Coolant must not reach the leads on top of a servo motor, which lie under a thin steel cover. This gasket seals that cover to the motor. Positions are (rearward from the mounting face, across from the middle).

The cover is 1.2 mm steel: a 42 mm square centred at (67, 0), a tongue 33 wide, then a plate 47 wide from 99 to 140. Four collars, 4.6 mm across, at 104 and 135, 16 either side, hold the plate 0.8 mm above the motor. A box presses on the square through a second 1 mm gasket. Its four feet, 5.6 mm across, 14.7 each way from (67, 0), pass through the cover and stand on the motor. They hold the box 2.8 mm above it, which leaves the two gaskets 1.6 mm together.

Leads rise through the square; keep 34 × 18 mm open at its centre. Under the tongue, a rubber grommet from 95 to 101, 10.4 wide, needs pressing down. The motor's top is flat, 42 wide, and reaches 98 °C. It is open for the leads: a slot 18 wide from 70 to 92, then a channel 10 wide, in which the grommet lies, and under the rear plate a hollow 23 wide from 101 to 138, which widens to 37 from 108 to 131.

The cover bends if the gasket pushes back too hard. 10,000 a year.

Rubber keeps its volume, so a wide sheet between two plates can hardly be squeezed; it would lift the thin cover between its screws instead. The gasket is therefore cut back where the cover is weakest.

It is 1 mm NBR, which stands coolant and oil. At the rear plate the collars let it be pressed to 0.8 mm: 20 %. On the square, it and the box's gasket share 0.4 mm: 20 % each if they yield alike. A steel-rule die cuts it from sheet.

Between the feet of the square, the window widens sideways until a band 2.5 mm wide is left along both side edges. Under the tongue, an opening from 88 to 95 leaves 2.5 mm at each side and stops where the grommet begins, so the grommet is still pressed. Corners of these openings are rounded 1 mm.

Holes of 6 mm clear the feet and 5 mm the collars, so metal meets metal there. Under the rear plate there is no other opening. The motor's hollow gives the rubber room there: where it is widest, and at its rear end, it leaves a rim only 2 to 2.5 mm wide to press on.

CAD program (CadQuery, mm):

```python
"""Top gasket. Cut back to a band between the box's feet and under the cover's tongue, so that the thin cover squeezes it all round."""

import cadquery as cq

FLANGE_T = 10
FRAME_L = 88
PAD_W = 42
GASKET_T = 1
GASKET_BAND, GASKET_CORNER = 2.5, 1  # rubber keeps its volume: only a narrow band has the room to bulge
POWER_PLUG_Z = 67
BOX_CORNER = 2.5
FOOT_HOLE = 6
COLLAR_HOLE = 5
BOX_WINDOW, WINDOW_LIP = (35, 19.4), 0.5  # through the lead cover; the gasket stands over its edge, except where it is cut back
GROMMET = (6, 10.4, 4.3)
LID = (99, 140)
LID_W = 47
LID_TONGUE_W = 33
LID_SCREW_Z, LID_SCREW_Y = (104, 135), 16
PLUG_PITCH = 29.4
FRAME_END = FLANGE_T + FRAME_L


def pinwheel(x, y):
    return [(x, y), (-y, x), (-x, -y), (y, -x)]


PLUG_SCREWS = pinwheel(PLUG_PITCH / 2, PLUG_PITCH / 2)
LID_SCREWS = [(z, side * LID_SCREW_Y) for z in LID_SCREW_Z for side in (-1, 1)]


def patch(x0, x1, width, radius, thickness):
    """Rounded rectangle from x0 to x1, centred on the X axis."""
    return (
        cq.Workplane("XY")
        .center((x0 + x1) / 2, 0)
        .rect(x1 - x0, width)
        .extrude(thickness)
        .edges("|Z")
        .fillet(radius)
    )


def drills(points, diameter, depth):
    return cq.Workplane("XY").pushPoints(points).circle(diameter / 2).extrude(depth)


BOX_REAR = POWER_PLUG_Z + PAD_W / 2
BOX_SCREWS = [(POWER_PLUG_Z + x, y) for x, y in PLUG_SCREWS]


def box_foot(thickness, lip):
    window = BOX_WINDOW[0] / 2 - lip
    foot = patch(POWER_PLUG_Z - PAD_W / 2, BOX_REAR, PAD_W, BOX_CORNER, thickness)
    return foot.cut(patch(POWER_PLUG_Z - window, POWER_PLUG_Z + window, BOX_WINDOW[1] - 2 * lip, 2, thickness))


def lid_plate(thickness, lip, hole):
    """It runs on under the power box, so that one stiff plate squeezes the gasket all round the leads' way"""
    inner_corners = cq.selectors.BoxSelector(
        (BOX_REAR - 0.5, -LID_TONGUE_W / 2 - 0.5, -1),
        (LID[0] + 0.5, LID_TONGUE_W / 2 + 0.5, thickness + 1),
    )
    return (
        box_foot(thickness, lip)
        .union(patch(*LID, LID_W, 1.5, thickness))
        .union(patch(BOX_REAR - 2, LID[1] - 2, LID_TONGUE_W, 1, thickness))
        .edges("|Z")
        .edges(inner_corners)
        .fillet(1)
        .cut(drills(LID_SCREWS, hole, thickness))
        .cut(drills(BOX_SCREWS, FOOT_HOLE, thickness))
    )


reach, side, tongue = (PLUG_PITCH - FOOT_HOLE) / 2 - GASKET_BAND, PAD_W / 2 - GASKET_BAND, LID_TONGUE_W / 2 - GASKET_BAND

result = (
    lid_plate(GASKET_T, WINDOW_LIP, COLLAR_HOLE)
    .cut(patch(POWER_PLUG_Z - reach, POWER_PLUG_Z + reach, 2 * side, GASKET_CORNER, GASKET_T))
    .cut(patch(BOX_REAR, FRAME_END - GROMMET[0] / 2, 2 * tongue, GASKET_CORNER, GASKET_T))
)
```
